Design the cover that shields a sliding 54 mm cable hose along a robot's link arm. Heights count from the shoulder axis, depths from the arm's outer face. The arm is 88 mm wide to each side at height 0 and narrows by 5.3° per flank. M4 threads lie 32.5 mm below the face, at heights 169, 233 and 429 on the front flank and 126 and 225 on the rear. Pads stand 5 mm out of both flanks from height 40 to 94, starting 6 mm below the face. Two hose guides, 86 wide, rise 66 mm at heights 200 and 436. A rating plate is riveted to the front side, with 3 mm rivets 76 mm above the face at heights 169 and 233. Fitters must see the hose with the cover on. The cover may rise 100 mm; 500 a year.

The hose needs a long, light channel that comes off sideways, so I fold one from 2.5 mm DC01 sheet, laser-cut and powder-coated.

The outer wall stands 92 mm above the arm's face, which leaves 23.5 mm over the guides. Both legs follow the 5.3° taper and lie on the flanks, where five M4 screws pass through 5 mm holes. The front leg is 146 mm deep. For the first 52 mm both legs are cut back to 94 mm, so they end above the pads.

At the narrow end the channel is only 91 mm wide inside, less than the front leg is deep. The rear leg therefore tapers from 138 to 94 mm and is bent first. In the last bend its edge still swings up to 3 mm past the punch's middle plane, about 190 mm above the tip, where a straight punch would strike it. The press brake needs a gooseneck punch whose throat is open to 200 mm above the tip.

A 46 mm hole in the front leg shows the hose between its guides, and two 3.2 mm holes take the rivets. The lower edge has a rounded arch.

The model, in OpenSCAD:

```openscad
// Cable cover.
//
// x points to the arm's rear, y up from the shoulder axis, and z from the cover's outer wall toward the arm, whose outer face lies at z = 92.
// LINK_Y, COVER_Y and COVER_LAP are places along the shoulder axis, where that face is at -180.

$fn = 180;
eps = 0.01;

LINK_Y = [-180, -115];
LINK_MID = (LINK_Y[0] + LINK_Y[1]) / 2;
LINK_HALF = 88;  // half width on the shoulder axis
LINK_TAPER = 5.3;  // the slope of each flank
COVER_Y = -272;
COVER_Z = [46, 456];
COVER_T = 2.5;
COVER_LAP = -126;
FRONT_SCREWS = [124, 188, 385];
REAR_SCREWS = [80, 180];
SIGHT_HOLE = [228, 36, 46];

function polar(r, angle, about = [0, 0]) = about + r * [cos(angle), sin(angle)];
function link_half(z) = LINK_HALF - z * tan(LINK_TAPER);
function other_side(p) = [-p[0], p[1]];

FLANK = (COVER_Z[1] - COVER_Z[0]) / cos(LINK_TAPER);
FOLD = [for (z = COVER_Z) polar(-COVER_T, LINK_TAPER, [link_half(z), z])];
LAP = COVER_LAP - COVER_Y;
NOTCH = [52, 94];
SCREW_LINE = LINK_MID - COVER_Y;

function unit(v) = v / norm(v);

function arc(r, start, sweep, about = [0, 0]) =
    let (n = max(2, ceil($fn * abs(sweep) / 360)))
    [for (i = [0 : n]) polar(r, start + sweep * i / n, about)];

// The arc that rounds corner p between its neighbours a and b.
function rounded(a, p, b, r) =
    let (
        u = unit(a - p),
        v = unit(b - p),
        half = acos(u * v) / 2,
        centre = p + unit(u + v) * r / sin(half),
        from = p + u * r / tan(half) - centre
    )
    arc(r, atan2(from[1], from[0]), -sign(cross(u, v)) * (180 - 2 * half), centre);

// A polygon; a third number rounds that corner.
module outline(corners) {
    n = len(corners);
    xy = [for (c = corners) [c[0], c[1]]];
    polygon([
        for (i = [0 : n - 1])
            each len(corners[i]) == 3
                ? rounded(xy[(i + n - 1) % n], xy[i], xy[(i + 1) % n], corners[i][2])
                : [xy[i]]
    ]);
}

module pierced(corners, holes) {
    difference() {
        outline(corners);
        for (h = holes)
            translate([h[0], h[1]]) circle(d = h[2]);
    }
}

// Cross-section of a flange: a bend on an inner radius of one thickness, then an upright leaf.
module bend_profile(t, height) {
    polygon(concat(
        [[-eps, 0]],
        arc(2 * t, -90, 90, [0, 2 * t]),
        [[2 * t, height], [t, height]],
        arc(t, 0, -90, [0, 2 * t]),
        [[-eps, t]]
    ));
}

// A flange bent up square along the fold from a to b; corners and holes are [along the fold, height].
module flange(a, b, corners, holes) {
    t = COVER_T;
    run = b - a;
    length = norm(run);
    translate([a[0], a[1], 0])
        rotate([0, 0, atan2(run[1], run[0])])
            intersection() {
                translate([length + 1, 0, 0])
                    rotate([90, 0, -90])
                        linear_extrude(length + 2)
                            bend_profile(t, LAP + 1);
                rotate([90, 0, 0])
                    translate([0, 0, -1])
                        linear_extrude(2 * t + 2)
                            pierced(concat([[0, -1], [length, -1]], corners), holes);
            }
}

module cable_cover() {
    linear_extrude(COVER_T)
        outline([
            [0, 118, 62], [62, FOLD[0][1]], FOLD[0], FOLD[1],
            other_side(FOLD[1]), other_side(FOLD[0]), [-62, FOLD[0][1]]
        ]);

    // the rear leg tapers to clear the punch
    flange(FOLD[0], FOLD[1],
        [[FLANK, NOTCH[1], 4], [195, LAP - 8, 20], [NOTCH[0], LAP - 8, 4], [NOTCH[0], NOTCH[1], 4], [0, NOTCH[1], 4]],
        [for (s = REAR_SCREWS) [s, SCREW_LINE, 5]]);

    flange(other_side(FOLD[1]), other_side(FOLD[0]),
        [[FLANK, NOTCH[1], 4], [FLANK - NOTCH[0], NOTCH[1], 4], [FLANK - NOTCH[0], LAP, 4], [0, LAP, 4]],
        concat(
            [for (s = FRONT_SCREWS) [FLANK - s, SCREW_LINE, 5]],
            [for (i = [0, 1]) [FLANK - FRONT_SCREWS[i], 16, 3.2]],
            [[FLANK - SIGHT_HOLE[0], SIGHT_HOLE[1], SIGHT_HOLE[2]]]
        ));
}

cable_cover();
```
